A half bridge on a 400 V bus, switching near 100 kHz, drives this transformer, which delivers 62.5 A at 12 V to a centre-tapped rectifier and insulates the mains from the output. It spans the board's isolation gap: two 1.4 mm primary holes, 7 apart, lie 12.5 mm to one side of its middle and, seen from above with that side on the right, 7 and 14 below it, and nine 2.2 mm secondary holes, in three groups of three at 3.6 pitch with 12 between groups, lie 12.5 to the other. A choke begins 16 mm from the middle on the primary side and the film above is 30 over the board; 60,000 a year.

The half bridge puts 200 V on the primary, so 16:1:1 turns give 200 / 16 = 12.5 V, enough for 12 V after losses. A bought ferrite PQI35/23 core with foil secondaries suits the low voltage and high current.

The core is 35 wide and 23 high and stands on a 2 mm pin base, 25 in all under the 30 limit. The base is 30 long, which leaves 1 to the choke. The winding sits upright in the core's window, open to the air at both ends.

Each end of the secondary and its centre tap has three 1.9 leads. The half bridge is resonant, so the tap carries the full 62.5 A as half sines, 1.11 x 62.5 = 69.4 A rms, through 3 x 2.84 mm², or 8.2 A/mm². Primary and secondary rows stand 25 apart on opposite edges, so the insulation gap runs underneath undisturbed.

The model, in FreeCAD:

```python
"""Main transformer. Ferrite core round an upright winding, on a pin base."""

import FreeCAD as App
import Part
from FreeCAD import Vector

BOARD_T = 1.6
LEAD_TAIL = 1.4
LEADS = [(12.5, -7, 1.1), (12.5, -14, 1.1), *[(-12.5, y + v, 1.9) for y in (-12, 0, 12) for v in (0, -3.6, 3.6)]]

length = 30
width = 35
height = 23

middle = 2 + height / 2
window_width = 0.78 * width
window_height = 0.62 * height
window_bottom = middle - window_height / 2

core = Part.makeBox(0.7 * length, width, height, Vector(-0.35 * length, -width / 2, 2))
window = Part.makeBox(length, window_width, window_height, Vector(-length / 2, -window_width / 2, window_bottom))
winding = Part.makeCylinder(0.38 * width, window_height, Vector(0, 0, window_bottom))
core = core.cut(window).fuse(winding)

base = Part.makeBox(length, width, 2, Vector(-length / 2, -width / 2, 0))

leads = [
    Part.makeCylinder(d / 2, BOARD_T + LEAD_TAIL + 1, Vector(x, y, -BOARD_T - LEAD_TAIL))
    for x, y, d in LEADS
]

transformer = base.multiFuse([core] + leads).removeSplitter()

result = transformer
Part.show(result)
```
